Floor plate of a small tracked rover for dusty soil; one a year.

Datum: the rover's centre line, x forward, with zero 66 mm ahead of the drive axis.

- Two axle rails underneath, 10 mm wide, from x -33 to 104, middles at y ±33. M3 screws at x 95, 69, 58, 36 and -14.
- Gear case on top: M3 screws at x -56, y ±35.
- Two idler brackets on top: M3 screws at x 84, y ±17 and ±25. They shift 2 mm each way for track tension.
- M5 rods at x 100, and M5 screws at x -74 that hold the tail frame, all at y ±43.
- Wheel hubs turn beside it from y ±47.5 outward. A tine moves behind x -85.7.
- Loads: 70 N down on the rear M5 pair from a hand on the roof; 220 N up at the drive axis in a tail-low landing.

Everything here is a hole pattern in one plane, so a flat sheet does the job. It is 2 mm glass-epoxy laminate (FR4), drilled and routed, which needs no tool for a single plate. The glass blunts steel cutters, so drill and router bit are carbide, and the dust is drawn off because it harms the lungs.

A hand on the roof bends it most at the rails' end: 70 x 41 / (94 x 2² / 6) = 46 N/mm², against roughly 340. A tail-low landing lifts the plate off the rails' ends, so it bends about their last screws, at x -14: 220 x 52 / ((94 - 2 x 3.4) x 2² / 6) = 197. FR4 bears 1.7 times that. Phenolic laminate would save some 17 g of the plate's 63 g, but it bears only roughly 100, about half the landing's stress, so the plate would crack just as the rover has to drive off.

The plate is 94 mm wide, which leaves 0.5 mm to the wheel hubs on each side. It runs from x -80 to 104, so it covers the full length of the rails and stops 5.7 mm short of the tine.

Holes are 3.4 mm for M3 and 5.3 mm for M5. Under the idler brackets they become slots, 3.4 mm wide with 4 mm between end centres, which gives the 2 mm of shift each way.

CAD program (FreeCAD, mm):

```python
"""Lower deck."""

import FreeCAD as App
import Part
from FreeCAD import Vector

SIDES = (-1, 1)
M3_CLEAR = 3.4
M5_CLEAR = 5.3
DECK_T, DECK_W, NOSE = 2, 94, 104  # FR4 sheet; phenolic laminate would crack in a tail-low landing
MIDDLE_TAIL = -80
ROD_Y = 43
ROD_X = (100, 64, 29, -8)
POST_X = -74
LONG_RODS = [(ROD_X[0], side * ROD_Y) for side in SIDES]
POSTS = [(POST_X, side * ROD_Y) for side in SIDES]
IDLER_FOOT_HOLES = (13, 21)
TENSION_TRAVEL = 4  # slots under the idler brackets
SPROCKET_X = -66
IDLER_X = 84
SUPPORT_Y = 38  # outer face of rails and idler brackets
RAIL_W = 10
RAIL_Y = SUPPORT_Y - RAIL_W / 2
RAIL_SCREW_X = (69, 58, 36, -14, 95)  # the first three are long screws
RAIL_SCREWS = [(x, side * RAIL_Y) for x in RAIL_SCREW_X for side in SIDES]
IDLER_SCREWS = [(IDLER_X, side * (SUPPORT_Y - a)) for side in SIDES for a in IDLER_FOOT_HOLES]
LUG_X = 10
LUG_Y = 35
CASE_SCREWS = [(SPROCKET_X + LUG_X, side * LUG_Y) for side in SIDES]

LOWER_HOLES = {M3_CLEAR: RAIL_SCREWS + CASE_SCREWS, M5_CLEAR: LONG_RODS + POSTS}


def slot(x, y, travel, d):
    a, r = travel / 2, d / 2
    wire = Part.Wire([
        Part.LineSegment(Vector(x - a, y - r, 0), Vector(x + a, y - r, 0)).toShape(),
        Part.Arc(Vector(x + a, y - r, 0), Vector(x + a + r, y, 0), Vector(x + a, y + r, 0)).toShape(),
        Part.LineSegment(Vector(x + a, y + r, 0), Vector(x - a, y + r, 0)).toShape(),
        Part.Arc(Vector(x - a, y + r, 0), Vector(x - a - r, y, 0), Vector(x - a, y - r, 0)).toShape(),
    ])
    return Part.Face(wire).extrude(Vector(0, 0, -DECK_T))


plate = Part.makeBox(NOSE - MIDDLE_TAIL, DECK_W, DECK_T, Vector(MIDDLE_TAIL, -DECK_W / 2, -DECK_T))
cutters = [
    Part.makeCylinder(d / 2, DECK_T, Vector(x, y, -DECK_T))
    for d, places in LOWER_HOLES.items()
    for x, y in places
]
cutters += [slot(x, y, TENSION_TRAVEL, M3_CLEAR) for x, y in IDLER_SCREWS]

result = plate.cut(cutters)
Part.show(result)
```
